This upright wall ties a lifting cylinder's block to a cross plate behind it and carries 12.3 kN, acting down at x = 0, as a cantilever (mm; x forward, y left, z up from the floor under the cylinder). It meets the block at y = −36 (x ±52, z 70 to 175), a motor bracket at x 127 to 139, a ring plate at z 140 to 155, a 20 mm rib at x = 0 that ends at y = −48, and the cross plate, which it enters by 3 mm at x = −202; a floor sheet lies at z = 22 and a lid at 177. A battery limits it at y = −57, the cylinder's 108 mm flange at z = 175 and a hood at the line from x 103, z 173 to x 142, z 142, while hoses cross at z = 40 (x −115, −100) and x = −110 (z 87, 136); 60 a year.

One flat wall has to join seven neighbours, so it is milled from 7075 plate, with the rib's groove and the pin holes through the wall in one set-up. It is 15 mm thick, which takes M8 threads in the rear edge and stays 6 mm off the battery.

Spring pins of 8 mm carry the shear at block, rib and cross plate, and screws hold the joints shut. Screws driven from the channel side are countersunk, because the block lies flat on that face.

Two windows pass the hoses. At their rear edge the section modulus is about 35,500 mm³. If the spine took the whole load alone, that would give 12.3 kN x 125 mm / 35,500 = 43 MPa, before local bending of the webs.

The top edge dips to z = 174 over x ±42 and clears the cylinder's flange by 1 mm. The front corner is cut off under the hood.

The part in build123d (millimetres):

```python
"""Spine. Second wall of the centre channel, under the lid."""

from math import radians, tan
from build123d import *

SIDE_IN = 219
SIDE_OUT = 239
BELLY = 22
ARM_TOP = 170
CROSS_BACK = -232
CROSS_FRONT = -202
LET_IN = 3
WALL_BACK = CROSS_FRONT - LET_IN
CHANNEL, SLOT_Y, WALL_TOP, SPINE_Y, SPINE_FRONT, RIB_T = 36, 48, 175, -51, 141, 20
WALL_MID, SPINE_MID, SIDE_MID = (CHANNEL + SLOT_Y) / 2, (SPINE_Y - CHANNEL) / 2, (SIDE_IN + SIDE_OUT) / 2
RING_Z = (140, 155)
BRACKET_X = (127, 139)
SHEET = 2
ROOF_Z = 179
X, Y, Z = Vector(1, 0, 0), Vector(0, 1, 0), Vector(0, 0, 1)
SIDES = {1: "left", -1: "right"}
CUT = Mode.SUBTRACT


def outline(*corners):
    """A polygon; a corner with a third number is rounded by that radius."""
    with BuildSketch() as sketch:
        Polygon(*[corner[:2] for corner in corners], align=None)
        for u, v, *radius in corners:
            if radius and radius[0]:
                fillet(sketch.vertices().sort_by_distance((u, v, 0))[0], radius[0])
    return sketch.sketch


def oblong(u0, u1, v0, v1, radius=0):
    return outline((u0, v0, radius), (u1, v0, radius), (u1, v1, radius), (u0, v1, radius))


def slab(across, start, end, sketch, mode=Mode.ADD):
    """Extrudes a sketch across "x" (drawn in y, z), "y" (in x, z), "z" (in x, y) or a plane."""
    plane = {"x": Plane.YZ, "y": Plane.XZ, "z": Plane.XY}[across] if isinstance(across, str) else across
    way = Y if plane is not across and across == "y" else plane.z_dir
    extrude(Pos(way * start) * plane.location * sketch, end - start, dir=way, mode=mode)


def spun(*profile):
    """A solid of revolution about z, from (diameter, z) corners."""
    return Solid.revolve((Plane.XZ * outline(*[(d / 2, *rest) for d, *rest in profile])).face(), 360, Axis.Z)


def rod(d, z0, z1, bore=0, lead=0):
    """A cylinder or tube along z, with lead-in chamfers outside."""
    wall = [(d - 2 * lead, z0), (d, z0 + lead), (d, z1 - lead), (d - 2 * lead, z1)] if lead else [(d, z0), (d, z1)]
    return spun((bore, z0), *wall, (bore, z1))


def facing(point, way, across=None):
    return Plane(point, x_dir=across, z_dir=way).location


def sink(places, cutter):
    add([place * cutter for place in places], mode=CUT)


def drill_point(d, depth):
    return [(d, -depth), (0, -depth - d / 2 / tan(radians(70)))]


def tapped_hole(d, pitch, depth):
    core = round(d - pitch, 1)
    return spun((0, 0), (d, 0), (d, -depth), (core, -depth), *drill_point(core, depth + 2 * pitch))


PITCH = {3: 0.5, 4: 0.7, 5: 0.8, 6: 1, 8: 1.25, 10: 1.5}
CLEARANCE = {2.9: 3.4, 3: 3.4, 4: 4.5, 5: 5.5, 6: 6.6, 8: 9, 10: 11}
COUNTERBORE = {3: 6.5, 4: 8, 5: 10, 6: 11, 8: 15, 10: 18}
CLINCH = {3: (4.2, 6.3, 1.5), 4: (5.4, 7.9, 2)}  # shank, body, height
CAP, SUNK, BUTTON, TAPPING = "Cap screw", "Countersunk screw", "Button screw", "Tapping screw"


class Screws:
    """A row of like screws. Each place is a head's seat, with z pointing out of the work."""

    def __init__(self, kind, d, length, way, points):
        self.kind, self.d, self.length, self.way = kind, d, length, Vector(way)
        self.places = [facing(point, way) for point in points]
        self.name = f"{kind} {'' if kind == TAPPING else 'M'}{d}x{length}"

    def clear(self, head=0, wide=False):
        """Cuts the clearance holes, with their countersinks, or with counterbores of the depth `head`.

        Wide holes take up the tolerance of bent sheet, and let it slide when the frame flexes.
        """
        hole, depth = CLEARANCE[self.d + wide], self.length
        if self.kind == SUNK:
            mouth = [(0, 0), (2.24 * self.d, 0), (hole, (hole - 2.24 * self.d) / 2)]
        elif head:
            mouth = [(0, head), (COUNTERBORE[self.d], head), (COUNTERBORE[self.d], 0), (hole, 0)]
        else:
            mouth = [(0, 0), (hole, 0)]
        sink(self.places, spun(*mouth, (hole, -depth), (0, -depth)))

    def tap(self, through=0):
        """Cuts the tapped holes: blind, or through to that distance from the seat."""
        pitch = PITCH[self.d]
        sink(self.places, rod(self.d, -through, 0) if through else tapped_hole(self.d, pitch, self.length + 1.6 * pitch))

    def clinch(self):
        """Cuts the holes for self-clinching nuts."""
        sink(self.places, rod(CLINCH[self.d][0], -self.length, 0))

    def threads(self, grip):
        """The tapped holes of a bought unit that lies `grip` under the heads."""
        ends = [[tuple(place.position - self.way * far) for far in (grip, self.length + 1.6 * PITCH[self.d])] for place in self.places]
        return [{"male": False, "d": self.d, "pitch": PITCH[self.d], "from": a, "to": b} for a, b in ends]


class Pins:
    """A row of 8 x 20 spring pins that carry the shear of a butt joint. Each place lies in the joint, with z toward the hammer."""

    def __init__(self, way, points):
        self.way, self.places = Vector(way), [facing(point, way) for point in points]

    def through(self):
        sink(self.places, rod(8, 0, 30))

    def blind(self):
        sink(self.places, spun((0, 0), (8, 0), *drill_point(8, 11)))


def sideways(kind, d, length, y, spots, outward=1):
    """A row on each side, at the distance y from the middle."""
    return {s: Screws(kind, d, length, Y * (s * outward), [(x, s * y, z) for x, z in spots]) for s in SIDES}


WALL_SCREWS = Screws(CAP, 8, 35, -X, [(CROSS_BACK + 8.5, y, z) for y in (WALL_MID, SPINE_MID) for z in (35, 85, 125, 165)])
RIB_SPOTS = [(0, z) for z in (36, 108, 142)]
RIB_INNER_SCREWS = sideways(SUNK, 8, 30, CHANNEL, RIB_SPOTS, -1)[-1]
CHANNEL_FACE = {1: SLOT_Y, -1: -SPINE_Y}
BLOCK_SCREWS = {s: sideways(SUNK, 8, 30, y, [(x, z) for x in (-43, 43) for z in (82, 104)])[s] for s, y in CHANNEL_FACE.items()}
BLOCK_PINS = {s: Pins(Y * s, [(x, s * CHANNEL, 78) for x in (-25, 25)]) for s in SIDES}
WALL_PINS = {s: Pins(-X, [(WALL_BACK, y, z) for z in (105, 145)]) for s, y in ((1, WALL_MID), (-1, SPINE_MID))}
RIB_OUTER_PINS, RIB_INNER_PINS = [Pins(way, [(0, y, z) for z in (54, 125)]) for way, y in ((-Y, -SIDE_IN - LET_IN), (Y, SPINE_Y + LET_IN))]
BRACKET_SCREWS = {s: sideways(SUNK, 6, 25, y, [(sum(BRACKET_X) / 2, z) for z in (33 if s > 0 else 77, 91)])[s] for s, y in CHANNEL_FACE.items()}
RING_SCREWS = {s: sideways(SUNK, 6, 25, y, [(x, sum(RING_Z) / 2) for x in (-182, -143)])[s] for s, y in CHANNEL_FACE.items()}
BELLY_SCREWS = Screws(BUTTON, 5, 10, -Z, [(x, y, BELLY - SHEET) for y, row in ((-SIDE_MID, (-180, -80, 60, 215)), (WALL_MID, (-150, -30, 90, 180)), (SPINE_MID, (-150, 90))) for x in row])
LID_SCREWS = Screws(BUTTON, 4, 8, Z, [*[(x, -46, ROOF_Z) for x in (-175, -121, -54)], *[(x, -231, ARM_TOP + SHEET) for x in (-185, -114, 124, 190)]])


def housing_groove(middle, width, play=0.2):
    return oblong(middle - (width + play) / 2, middle + (width + play) / 2, 0, 200)


def channel_holes(s):
    for rows in (BLOCK_SCREWS, BRACKET_SCREWS, RING_SCREWS):
        rows[s].clear()
    BLOCK_PINS[s].through()
    WALL_PINS[s].blind()
    WALL_SCREWS.tap()
    BELLY_SCREWS.tap()


top, dip = ROOF_Z - SHEET, WALL_TOP - 1
with BuildPart() as spine:
    slab("y", -CHANNEL, SPINE_Y, outline((WALL_BACK, BELLY), (SPINE_FRONT, BELLY), (SPINE_FRONT, 140), (95, top), (48, top), (42, dip, 9), (-42, dip, 9), (-48, top), (WALL_BACK, top)))
    slab("y", SPINE_Y, SPINE_Y + LET_IN, housing_groove(0, RIB_T), CUT)
    slab("y", -CHANNEL, SPINE_Y, oblong(-125, -80, 76, 150, 9), CUT)
    slab("y", -CHANNEL, SPINE_Y, oblong(-125, -70, 30, 50, 9), CUT)
    channel_holes(-1)
    RIB_INNER_PINS.through()
    RIB_INNER_SCREWS.clear()
    LID_SCREWS.tap()

result = spine.part
```
